Near the top of a floodlight mast, a short steel tube lets a fitter put an arm into the shaft to hook up a hanging cable. We need the seat for its weatherproof cover.

Datum is the centre of the tube's outer end. The tube is 139.7 mm outside with a 4 mm wall. The cover is held by four M5 × 14 screws on a circle of 163.7 mm, at 45° to the level line. Each passes 3 mm of cover and a 5 mm spacer before it reaches your part. A soft foam gasket, 7 mm thick and squeezed to 5, presses with about 25 kPa and will be cut to your face.

The cover hangs on a 2 mm wire lanyard with a snap hook, which needs a 6 mm eye 100 mm to one side of the centre. Outdoors, 60 a year.

The job is a flat seat that keeps its threads out of the sealed room. I laser-cut a ring from 5 mm S235 and weld it to the tube's end. Its bore is 131.7 mm, flush with the tube's inside, so there is no step for an arm to catch on.

The ring reaches outward to 179.7 mm. The screws then pass 9.5 mm outside the tube, and water that creeps along a thread stays outdoors. Six millimetres of screw are left for the ring, so 5 mm of plate uses nearly all of it and gives six turns of M5. The load is small: about 11,450 mm² of foam at 25 kPa is 286 N, or 72 N a screw.

The lanyard's eye is an ear on the same blank, so nothing extra is welded on. The ring is tumbled, because bare arms pass it, then galvanised with the shaft with its threads plugged.

The part in CadQuery (millimetres):

```python
"""Handhole rim."""

import cadquery as cq

COLLAR_D = 139.7
COLLAR_T = 4
HANDHOLE_SCREWS = 4
LANYARD_EAR = 20
LANYARD_HOLE = 6
BOX_RIM, BOX_RIM_T, LID_GAUGE = 20, 5, 12  # the rim turns outward, so that no screw enters the sealed room
HANDHOLE_EDGE = COLLAR_D / 2 + BOX_RIM


def lanyard_ear(edge, thickness):
    """Stands out from a cover's or rim's side, at x = edge."""
    r = LANYARD_EAR / 2
    return (
        cq.Workplane("XY")
        .moveTo(edge - r, -r)
        .lineTo(edge + r, -r)
        .threePointArc((edge + 2 * r, 0), (edge + r, r))
        .lineTo(edge - r, r)
        .close()
        .moveTo(edge + r, 0)
        .circle(LANYARD_HOLE / 2)
        .extrude(thickness)
    )


thickness = BOX_RIM_T
hole = 5

screw_holes = (
    cq.Workplane("XY")
    .polarArray(COLLAR_D / 2 + LID_GAUGE, 180 / HANDHOLE_SCREWS, 360, HANDHOLE_SCREWS)
    .circle(hole / 2)
    .extrude(thickness)
)

result = (
    cq.Workplane("XY")
    .circle(HANDHOLE_EDGE)
    .circle(COLLAR_D / 2 - COLLAR_T)
    .extrude(thickness)
    .union(lanyard_ear(HANDHOLE_EDGE, thickness))
    .cut(screw_holes)
)
```
